- Job: close the nose of a toy drone between its hull and a tilting camera, and appear to carry two forward obstacle sensors.
- Datum: middle of the camera's tilt axis; x across, y aft, z up.
- Camera bracket: a plate with its front face at y 19.6, 1.7 mm thick, with 1.6 mm holes at x ±15.9, z 17.1. The plate lies inside this piece; it reaches x ±19.45, and its top slopes from x ±18.4, z 17 to x ±11, z 22.9. The bracket's arms run forward, with outer faces at x ±19.65 beside the axis and x ±19.54 at y 10.8.
- Hull edge behind, at z -8: y 22 beyond x ±17, slanting forward to y 13.6 inside x ±10.6. It leans 1° forward as it rises, to y 21.4 and y 13 at the crown. The hull there is 47 mm wide, with its crown at z 25.5. A brow runs aft behind each sensor; at y 21.5 its top is at z 23.4 and its outer side at x ±19.9. The surfaces must run on.
- Camera: within x ±8, keep 19.5 mm round the axis free from y 5 aft.
- Sensors appear at x ±17, z 19.7.
- The bracket carries knocks on the camera; this piece carries only handling.
- Dry use; 200,000 a year.

This is a visible skin with little load, so I make it a 0.95 mm ABS injection moulding. It is open behind and below, and the cavity leaves forward.

Two 3.2 mm bosses meet the bracket's plate. A 1.4 x 5 mm tapping screw comes through each plate hole from behind and has 3.3 mm left for the boss, whose hole is 3.9 mm deep. No screw shows from the front.

The rear edge follows the hull's slanted edge with a 0.1 mm gap. At the front the cheeks turn in to x ±20, which leaves 0.46 mm beside the bracket's arms and hides the inside.

The false sensors are lugs turned 18° outward, each with a shallow recess of 4.8 x 6.6 mm, whose lower third the sloping roof fills, and a small raised cone. Pockets from behind hollow the lugs, because solid ones would sink at the surface and add mass.

At the outer end of the seam the lugs stand 0.7 mm above the hull's brows and 0.6 mm outside them, so with the brief's brows the surfaces don't run on there. The lugs can't follow these brows, which rise forward and would hook the cavity. Lugs 0.7 mm lower would leave 0.2 mm of rim above the recesses instead of 0.9 mm. So I keep the lugs, and ask the hull's designer to give the brows the lugs' section along the seam, with the top at z 24.1 and the outer side at x ±20.5 at its outer end, before the moulds are cut. Until the hull has such brows, the surfaces miss the brief there.

The lugs sense nothing, and a user who trusts them may fly the drone into someone. So I have the box and the first page of the instructions warn: "The sensors on the nose are decoration. This drone doesn't avoid obstacles or people."

The part in FreeCAD (millimetres):

```python
"""Nose collar. The brief's datum, the camera's tilt axis, lies at y -73, z 29.5 here; the fork is the camera's bracket."""

import math
import FreeCAD as App
import Part
from FreeCAD import Vector

SIDES = (1, -1)
SMALL_WALL = 0.95
DRAFT = 1.0
HOLE_DRAFT = 3
GAP = 0.1  # between mouldings that meet at a seam
FAR = 80  # reach of a cutting tool
PILOT_D = 1.1
BOSS_D = 3.2
SEAM_Z = 21.5
NOSE_SEAM_Y = -51
NOSE_SEAM = [(40, -FAR), (40, NOSE_SEAM_Y), (17, NOSE_SEAM_Y), (10.6, -59.4)]
COLLAR_ROWS = [(0, -50, 55.0, 11.8, 54.2, 20.2, 47.0, 23.5), (5, -60, 54.0, 10.5, 53.3, 19.3, 46.0, 23.1),
               (6, -62.9, 51.9, 10.2, 51.2, 18.9, 45.0, 22.5), (7, -65.2, 49.6, 10.0, 49.0, 18.7, 43.6, 22.2)]
COLLAR_HEM = [(-FAR, 0), (-45, 0), (-45, 12.4), (-58.5, 13.4, 3), (-62, 21), (-FAR, 21)]
COLLAR_LIP_X, COLLAR_LIP_Z = 20, 18.6  # the cheeks turn in towards the fork
LUG_ROWS = [(-50, 12.9, 20.6, 53.7), (-59.6, 13.7, 20.3, 53.4)]
LUG_YAW, LUG_EYE_AT, LUG_EYE, LUG_EYE_DEPTH = 18, (17, 49.2), (4.8, 6.6), 0.6
COLLAR_SCREW_AT, COLLAR_PILOT_DEPTH, LUG_POCKET, LUG_POCKET_END = (15.9, 46.6), 3.9, (4.4, 7.4, 2), 56.5
TILT_Y = -73
FORK_BACK = 21.3
FORK_PLATE_T = 1.7


def pos(x, y, z=0):
    return App.Placement(Vector(x, y, z), App.Rotation())


def placed(shape, placement):
    return shape.transformed(placement.toMatrix())


def outline(points, inset=0.0):
    """A closed wire through corners (x, y[, radius]), anticlockwise, moved inward by inset."""
    corners = []
    for before, here, after in zip(points[-1:] + points[:-1], points, points[1:] + points[:1]):
        at = Vector(*here[:2])
        into = (at - Vector(*before[:2])).normalize()
        out = (Vector(*after[:2]) - at).normalize()
        turn = math.atan2(into.cross(out).z, into.dot(out))
        mitre = Vector(-into.y - out.y, into.x + out.x, 0) * (1 / (1 + into.dot(out)))
        at = at + mitre * inset
        radius = max(here[2] - math.copysign(1, turn) * inset, 0.2) if len(here) > 2 and here[2] else 0
        reach, bulge = radius * math.tan(abs(turn) / 2), math.copysign(radius / math.cos(turn / 2) - radius, turn)
        mitre.normalize()
        corners.append((at - into * reach, at + mitre * bulge, at + out * reach, radius))
    edges = []
    for (start, middle, end, radius), following in zip(corners, corners[1:] + corners[:1]):
        if radius:
            edges.append(Part.Arc(start, middle, end).toShape())
        edges.append(Part.LineSegment(end, following[0]).toShape())
    return Part.Wire(edges)


def both_sides(half):
    """The corners on the +x side and their mirror images."""
    return half + [(-corner[0], *corner[1:]) for corner in half[::-1] if corner[0]]


def on_side(side, points):
    return points if side > 0 else [(-corner[0], *corner[1:]) for corner in points[::-1]]


def rect(x0, x1, y0, y1, radius=0):
    (x0, x1), (y0, y1) = sorted((x0, x1)), sorted((y0, y1))
    return [(x0, y0, radius), (x1, y0, radius), (x1, y1, radius), (x0, y1, radius)]


def around(at, length, width, radius=0):
    return rect(at[0] - length / 2, at[0] + length / 2, at[1] - width / 2, at[1] + width / 2, radius)


def slope(angle):
    return math.tan(math.radians(angle))


def across_y(y, lean=0, about_z=0):
    """Sketch plane with x and z as its axes, facing the nose; lean tips its top forward."""
    return App.Placement(Vector(0, y, about_z), App.Rotation(Vector(1, 0, 0), 90 + lean)) * pos(0, -about_z)


XY = App.Placement()
ALONG_X = App.Placement(Vector(), App.Rotation(Vector(1, 1, 1), 120))  # y and z as its axes
ALONG_Y = across_y(0)  # heights on ALONG_Y count towards the nose


def prism(points, start, end, draft=0.0, plane=XY, inset=0.0):
    """The outline drawn from start to end along the plane's normal, narrowing by draft."""
    first = placed(outline(points, inset), plane * pos(0, 0, start))
    if not draft:
        return Part.Face(first).extrude(plane.Rotation.multVec(Vector(0, 0, end - start)))
    last = placed(outline(points, inset + abs(end - start) * slope(draft)), plane * pos(0, 0, end))
    return Part.makeLoft([first, last], True, True)


def post(d, start, end, at, draft, plane):
    """A round post, d across at start, narrowing by draft towards end."""
    length = end - start
    return placed(Part.makeCone(d / 2, d / 2 - length * slope(draft), length), plane * pos(*at, start))


def pilot(start, at, plane, d=PILOT_D, depth=COLLAR_PILOT_DEPTH):
    """Cored hole for a tapping screw, with its lead-in."""
    profile = [(0, -0.1), (d / 2 + 0.25, -0.1), (d / 2, 0.3), (d / 2, depth), (0, depth)]
    points = [Vector(r, 0, start + h) for r, h in profile]
    face = Part.Face(Part.makePolygon(points + points[:1]))
    return placed(face.revolve(Vector(0, 0, 0), Vector(0, 0, 1), 360), plane * pos(*at))


def hull_section(plane, crown, crease_x, crease_z, shoulder_x, shoulder_z, flank, inset, soft=4):
    half = [(flank - 1.3, 9), (flank, 19.5, 15), (flank - 0.6, 35, 40), (shoulder_x, shoulder_z, soft), (crease_x, crease_z, soft), (0, crown + 0.2, 40)]
    return placed(outline(both_sides(half), inset), plane)


def lug(side, rows, yaw=0):
    """A round-topped swelling along the hull's shoulder; yaw turns its last section outward."""
    sections = []
    for (y, inner, outer, top), turn in zip(rows, (0, yaw)):
        corners = on_side(side, [(inner - 0.6, 41), (outer + 0.4, 41), (outer, top, 3.1), (inner, top, 3.1)])
        middle = side * (inner + outer) / 2
        stretch = [(middle + (c[0] - middle) / math.cos(math.radians(turn)), *c[1:]) for c in corners]
        turned = App.Placement(Vector(middle, y, 0), App.Rotation(Vector(0, 0, 1), side * turn))
        sections.append(placed(outline(stretch), turned * pos(-middle, 0) * ALONG_Y))
    return Part.makeLoft(sections, True, True)


def nose_seam(gap=0.0):
    """All that lies ahead of the hull's front edge."""
    return prism(both_sides(NOSE_SEAM), 0, 70, DRAFT, inset=gap - SEAM_Z * slope(DRAFT))


def collar_plane(lean, y):
    return across_y(y, lean, 54)


def collar_skin(inset=0.0):
    sinks = (0, 0.25, 0.5, 0.55)  # the falling roof keeps its thickness
    sections = [hull_section(pos(0, 0, -inset * sinks[k]) * collar_plane(lean, y), *row, inset, soft=5 + k)
                for k, (lean, y, *row) in enumerate(COLLAR_ROWS)]
    return Part.makeLoft(sections, True, False, False, 8)


def lug_pockets():
    return [prism(around((side * LUG_EYE_AT[0], LUG_EYE_AT[1] - 0.5), *LUG_POCKET), -NOSE_SEAM_Y - 1, LUG_POCKET_END, DRAFT, ALONG_Y) for side in SIDES]


back = -(TILT_Y + FORK_BACK - FORK_PLATE_T)
bosses = [post(BOSS_D, back, 66, (side * COLLAR_SCREW_AT[0], COLLAR_SCREW_AT[1]), -DRAFT, ALONG_Y) for side in SIDES]

behind = prism(rect(-FAR, FAR, -FAR, 0), 0, 60).cut(nose_seam(GAP))
room = collar_skin(SMALL_WALL).fuse([*lug_pockets(), behind])
room = room.cut(bosses)
room = room.cut([prism(rect(side * COLLAR_LIP_X, side * 30, COLLAR_LIP_Z, 50), 0.1, -SMALL_WALL, HOLE_DRAFT, collar_plane(*COLLAR_ROWS[-1][:2])) for side in SIDES])

collar = collar_skin()
for side in SIDES:
    eye, floor = (side * LUG_EYE_AT[0], LUG_EYE_AT[1]), -LUG_ROWS[1][0] - LUG_EYE_DEPTH - 0.8
    collar = collar.fuse(lug(side, LUG_ROWS, LUG_YAW).cut(prism(around(eye, *LUG_EYE, 2.2), floor, floor + 4, -DRAFT, ALONG_Y)))
    collar = collar.fuse(post(2.8, floor - 0.1, floor + 0.7, (eye[0], eye[1] + 1.4), 40, ALONG_Y))  # dummy sensor
collar = collar.cut(room)
collar = collar.cut(prism(COLLAR_HEM, -FAR, FAR, plane=ALONG_X))
for side in SIDES:
    collar = collar.cut(pilot(back, (side * COLLAR_SCREW_AT[0], COLLAR_SCREW_AT[1]), ALONG_Y))

result = collar
Part.show(result)
```
